Wires pass through a hollow reducer in a robot's arm. Its input spins at up to 3,500 rpm round them, and they must never touch it. Distances run rearwards from the reducer's output face.

- Slow output: bore 19 mm, from 0 to 21. It turns with the arm, ±180°.
- Fast input: bore 19 mm, from 21 to 56.
- A fixed plate stands at 57.
- In front of the output face, the arm's shaft leaves a recess 25.5 mm across and 2 mm deep, then a 22 mm hole.
- The wire bundle is 7.2 mm thick, lies loose and is pulled through with its ends bare.
- No load but the wires' weight.
- 400 needed a year.

The wires need a wall between them and the fast input, and the slow output, in line with it, can hold that wall. So the tube pilots in the output for 19 mm, at 18.94 mm diameter, and reaches freely through the input to its far end.

There it is 17.6 mm outside, which leaves 0.7 mm all round the spinning bore. The bore of 15.2 mm gives the wires twice their own thickness. What remains is a 1.2 mm wall, so I turn it from C45 bar: steel stays straight and stiff at that thickness.

A collar, 25 mm across and 1.8 thick, lies on the output face and is shut into the shaft's recess with 0.2 mm to spare. It needs no screws. The loose wires rub over both mouths as the tube turns with the arm, and a 0.4 mm chamfer would leave two corners at each. So the bore's edge at both ends has a polished 0.5 mm radius. The 1.2 mm wall has room for it: beside the 0.4 mm chamfer outside, 0.3 mm of the end stays flat.

The model, in CadQuery:

```python
"""J4 guard tube. z runs forwards along its axis, and the reducer's output face lies at z = 85."""

import cadquery as cq

PLAY = 0.06
J4_OUTPUT = 85
J4_INPUT = (25, 19, 29)

GUARD_COLLAR, GUARD_PILOT, GUARD_TO = 25, J4_OUTPUT - 19, J4_OUTPUT + 1.8
GUARD_MOUTH = 0.5  # radius of the bore's edge at both ends, polished, for the wires rub over it
GUARD_BORE = 15.2
GUARD_EDGE = 0.4

tube = (
    cq.Workplane("XY", origin=(0, 0, J4_INPUT[2]))
    .circle((J4_INPUT[1] - 1.4) / 2)
    .extrude(GUARD_PILOT - J4_INPUT[2])
    .faces("<Z").edges().chamfer(GUARD_EDGE)
)

pilot = (
    cq.Workplane("XY", origin=(0, 0, GUARD_PILOT))
    .circle((J4_INPUT[1] - PLAY) / 2)
    .extrude(J4_OUTPUT - GUARD_PILOT)
    .faces("<Z").edges().chamfer(GUARD_EDGE)
)

collar = (
    cq.Workplane("XY", origin=(0, 0, J4_OUTPUT))
    .circle(GUARD_COLLAR / 2)
    .extrude(GUARD_TO - J4_OUTPUT)
    .edges("%CIRCLE").chamfer(GUARD_EDGE)
)

result = (
    tube.union(pilot).union(collar)
    .faces(">Z").workplane(origin=(0, 0, GUARD_TO))
    .hole(GUARD_BORE)
    .edges("%CIRCLE").edges(cq.selectors.RadiusNthSelector(0))
    .fillet(GUARD_MOUTH)
)
```
